- Purpose: the link between the lift servo and the knee servo in the leg of a small walking robot.
- Datum: midway between the two servo axes, which are parallel and stand at x = ±19.5.
- Each servo has a plastic horn that lies against the same face of the link. The hub is 7 mm across; the arm is 1.5 mm thick, points to the datum and ends 16.4 mm from its axis. Pilot holes for 2 mm screws lie every 2 mm from 4.5 mm out.
- A 2 mm screw with a 5 mm flange goes through the link into each shaft.
- In the link's plane: up to 53 N mm at the knee in walking, and 157 N mm at either servo when a blocked leg stalls it.
- Twist: the foot's 1.7 N acts 11 mm behind the horns' face.
- Used on left and right legs, indoors; 12,000 a year.

Two horns on one face ask for a flat strip. I cut it by laser from 3 mm acrylic, 46.2 mm long and 8 mm wide at the ends.

Four 2.2 mm holes lie on the centreline: one on each axis and one 6.5 mm inward from it. The horn's first hole, at 4.5 mm, would put the 2 mm screw right against the hub; the second leaves 2 mm. The screw then drives the joint with 53 / 6.5 = 8 N in walking and 157 / 6.5 = 24 N at stall.

The holes stay out of the middle, which narrows to 5 mm over 18 mm. There the section has 3 × 5² / 6 = 12.5 mm³, so the knee's moment gives 4 MPa in walking and 157 / 12.5 = 13 MPa at stall; acrylic breaks at about 70 MPa. The twist, 1.7 N × 12.5 mm = 21 N mm, is small as well.

The two ends overhang their axes by 2.7 and 4.5 mm. Their holes are the same, so either end fits either servo, and the link turns round for the other side.

CAD program (FreeCAD, mm):

```python
"""Thigh link. Origin midway between the lift and knee axes, the long end toward +x; either end fits either servo."""

import FreeCAD as App
import Part
from FreeCAD import Vector

HORN_FIRST_HOLE, HORN_HOLE_PITCH = 4.5, 2
HORN_HOLES = [HORN_FIRST_HOLE + k * HORN_HOLE_PITCH for k in range(6)]
SHEET = 3
CORNER_R = 0.5
HORN_SCREW_HOLE = 2.2
THIGH, THIGH_W, THIGH_SHORT_END, THIGH_LONG_END = 39, 8, 2.7, 4.5  # THIGH: lift axis to knee axis
THIGH_WAIST_W, THIGH_WAIST_L, THIGH_SHOULDER = 5, 18, 1.2
THIGH_SCREW_R = HORN_HOLES[1]

waist, pad = THIGH_WAIST_L / 2, THIGH_WAIST_L / 2 + THIGH_SHOULDER
left, right = -THIGH / 2 - THIGH_SHORT_END, THIGH / 2 + THIGH_LONG_END
upper = [
    (right, THIGH_W / 2),
    (pad, THIGH_W / 2),
    (waist, THIGH_WAIST_W / 2),
    (-waist, THIGH_WAIST_W / 2),
    (-pad, THIGH_W / 2),
    (left, THIGH_W / 2),
]
lower = [(x, -y) for x, y in reversed(upper)]
points = [Vector(x, y, 0) for x, y in upper + lower]
outline = Part.Face(Part.makePolygon(points + points[:1]))

link = outline.extrude(Vector(0, 0, SHEET))
link = link.makeFillet(CORNER_R, [e for e in link.Edges if e.BoundBox.ZLength > SHEET / 2])

holes = []
for pitch in (THIGH, THIGH - 2 * THIGH_SCREW_R):
    for x in (-pitch / 2, pitch / 2):
        holes.append(Part.makeCylinder(HORN_SCREW_HOLE / 2, SHEET + 2, Vector(x, 0, -1)))

result = link.cut(holes)
Part.show(result)
```
